Three of these fill the upper 22.75 mm of a lighter's tank, soak up the petrol and feed it to the wick; that makes 60,000 a year. The tank's bore is 18 mm. Seen from above and measured from its centre, a 3.8 mm tube passes 4.9 mm behind and 0.3 mm to the right, and a 4.8 mm tube 2.0 mm behind and 2.95 mm to the left. The wick, 2.5 mm thick, runs 4.2 mm in front of the centre. It lies across between the layers and passes down through them by turns 5 mm to the left and 5 mm to the right. No open channel may remain where petrol could run free.

Petrol stays put only where fibres touch everything, so each wad is cut oversize and squeezed in. It is 18.6 mm wide for the 18 mm bore, and 8 mm thick for a share of 7.6 mm. The holes for the tubes are 3.7 and 4.7 mm, each 0.1 mm tight.

A wad has to open to get round tubes and wick, but a notch would leave a channel. I use slits only 0.3 mm wide, which the squeeze closes again. One joins the two tube holes and one runs from the rear hole to the rim. A third, for the wick, starts 6.25 mm left of the centre and runs out through the right edge. It serves both wick positions, so all three wads are the same.

Soft cotton felt cuts cleanly on a steel-rule die, which makes the whole outline in one stroke.

The model, in CadQuery:

```python
"""Top wadding. A wad that also closes round the spring well."""

import math

import cadquery as cq

PLAY = 0.1
AXLE_Y = 4.9
WICK_Y = -4.2
WICK_D = 2.5
WAD_D = 18.6
WAD_T = 8
WAD_SLIT = 0.3
FOLD_X = 5
EAR_LEFT = -2.6
FLINT_X = 0.3
TUBE_D = 3.8
JOURNAL_L = 0.7
WELL_Y = 2
WELL_D = 4.8
WELL_X = EAR_LEFT - JOURNAL_L / 2


def make_wadding():
    """One wad, slit so that it closes round the flint tube and the wick."""
    return (
        cq.Workplane("XY")
        .circle(WAD_D / 2)
        .extrude(WAD_T)
        .moveTo(FLINT_X, AXLE_Y)
        .circle((TUBE_D - PLAY) / 2)
        .cutBlind(WAD_T)
        .moveTo(FLINT_X, AXLE_Y)
        .rect(WAD_SLIT, WAD_D, centered=(True, False))
        .cutBlind(WAD_T)
        .moveTo(-FOLD_X - WICK_D / 2, WICK_Y)
        .rect(WAD_D, WAD_SLIT, centered=(False, True))
        .cutBlind(WAD_T)
    )


dx, dy = FLINT_X - WELL_X, AXLE_Y - WELL_Y
between = (
    cq.Workplane("XY")
    .moveTo((FLINT_X + WELL_X) / 2, (AXLE_Y + WELL_Y) / 2)
    .slot2D(math.hypot(dx, dy) + WAD_SLIT, WAD_SLIT, math.degrees(math.atan2(dy, dx)))
    .extrude(WAD_T)
)
well = (
    cq.Workplane("XY")
    .moveTo(WELL_X, WELL_Y)
    .circle((WELL_D - PLAY) / 2)
    .extrude(WAD_T)
)

result = make_wadding().cut(between).cut(well)
```
